Where a 7 mm cable enters the thigh of a walking robot, it crosses a round wall, 2.5 mm thick with an outer radius of 62 mm, through a notch 28 degrees wide that is open at the top until a cover closes it 15.7 mm above the notch's floor. The cable runs straight, 7.5 mm above that floor, on a line 53.5 mm from the wall's centre and nearest to it 27 degrees round from the notch's middle, so it crosses the wall at about 30 degrees; this part guides it, closes the rest of the notch, and stops a cable tie, 9 mm across, that sits just inside, so that a tug never reaches the plugs. The leg swings at every step and flexes the cable, and both legs of 60 robots a year need one.

A bare notch would let the cable rub on a metal edge at each step, so a plastic piece fills it. It is 15 mm high and drops in from above. Flanges of 1.5 mm, inside and outside the wall, reach about 2 mm past the notch at each end and hold the piece in place; the cover then shuts it in without a screw.

The hole is 7.2 mm wide and follows the cable's slant. The 9 mm tie can't pass it, so a pull ends at the inner flange.

A hole at 30 degrees leaves two thin, sharp lips. A window of 9 by 7.6 mm, cut square through the wall, takes them back to blunt ends.

The curved flanges and slanted hole would need a mould with a slide, so it is printed in PA12 powder. Top and bottom are alike, and one piece fits either leg.

The model, in build123d:

```python
"""Cable port."""

import math
from functools import cache
from build123d import *

JOINT_R = 62
WALL = 2.5
PORT_ANGLE, PORT_HALF, PORT_Z, HARNESS_D, HARNESS_R = 106, 14, (203, 218), 7, 53.5
PORT_WINDOW, PORT_WINDOW_ANGLE = (9, 7.6), 105  # cuts back the two lips of the harness's slanted hole, so that they end blunt
CUT = Mode.SUBTRACT


def polar(radius, angle):
    return radius * math.cos(math.radians(angle)), radius * math.sin(math.radians(angle))


def closed(edges):
    face = Face(Wire(edges))
    return face if face.normal_at().Z > 0 else -face


def tangent(a, b):
    """The outward normal of the line that touches circles a and b, going anticlockwise."""
    return math.degrees(math.atan2(b[1] - a[1], b[0] - a[0]) - math.acos((a[2] - b[2]) / math.dist(a[:2], b[:2])))


def hull(circles, inset=0):
    """A face drawn round circles (x, y, radius), which are listed anticlockwise."""
    at = lambda c, angle: Vector(c[:2]) + Vector(polar(c[2] - inset, angle))
    edges = []
    for before, here, after in zip(circles[-1:] + circles[:-1], circles, circles[1:] + circles[:1]):
        start, end = tangent(before, here), tangent(here, after)
        edges += [Edge.make_three_point_arc(at(here, start), at(here, start + (end - start) % 360 / 2), at(here, end)), Edge.make_line(at(here, end), at(after, end))]
    return closed(edges)


def slot(a, b, width):
    return hull([(*a, width / 2), (*b, width / 2)])


def oblong(length, width):
    return slot(((width - length) / 2, 0), ((length - width) / 2, 0), width)


def sector(r0, r1, middle, half):
    inner, outer = ([polar(r, middle + k * half) for k in (-1, 0, 1)] for r in (r0, r1))
    return closed([Edge.make_three_point_arc(*inner), Edge.make_line(inner[2], outer[2]), Edge.make_three_point_arc(*outer), Edge.make_line(outer[0], inner[0])])


def slab(face, z0, z1, mode=Mode.ADD, on=Plane.XY):
    """Extrudes a sketch between two heights over a plane."""
    extrude(on.offset(z0) * face, amount=z1 - z0, dir=on.z_dir, mode=mode)


def rounds(d, spots, z0, z1, mode=Mode.ADD, on=Plane.XY):
    with Locations(*[on.location * Pos(x, y, (z0 + z1) / 2) for x, y in spots]):
        Cylinder(d / 2, abs(z1 - z0), mode=mode)


def holes(d, spots, z0, z1, on=Plane.XY):
    rounds(d, spots, z0, z1, CUT, on)


PORT_TOUCH = PORT_ANGLE + 27  # where the harness's straight line comes nearest to the wall's centre


@cache
def make_cable_port():
    """Leads the harness, the 7 mm cable, through the notch in the thigh's wall, and is the stop for its tie; the cover shuts it in.
    The origin lies on the axis of the round wall, at half the port's height: 7.5 above the notch's floor."""
    half = (PORT_Z[1] - PORT_Z[0]) / 2
    with BuildPart() as part:
        slab(sector(JOINT_R - WALL - 0.2, JOINT_R + 0.2, PORT_ANGLE, PORT_HALF - 0.2), -half, half)
        slab(sector(JOINT_R + 0.2, JOINT_R + 1.7, PORT_ANGLE, PORT_HALF + 2), -half, half)
        slab(sector(JOINT_R - WALL - 1.7, JOINT_R - WALL - 0.2, PORT_ANGLE, PORT_HALF + 2), -half, half)
        holes(HARNESS_D + 0.2, [(0, 0)], 0, 60, Plane((*polar(HARNESS_R, PORT_TOUCH), 0), z_dir=(*polar(1, PORT_TOUCH - 90), 0)))
        slab(oblong(*PORT_WINDOW), HARNESS_R, JOINT_R + 5, CUT, Plane((0, 0, 0), x_dir=(*polar(1, PORT_WINDOW_ANGLE + 90), 0), z_dir=(*polar(1, PORT_WINDOW_ANGLE), 0)))
    return part.part


result = make_cable_port()
```
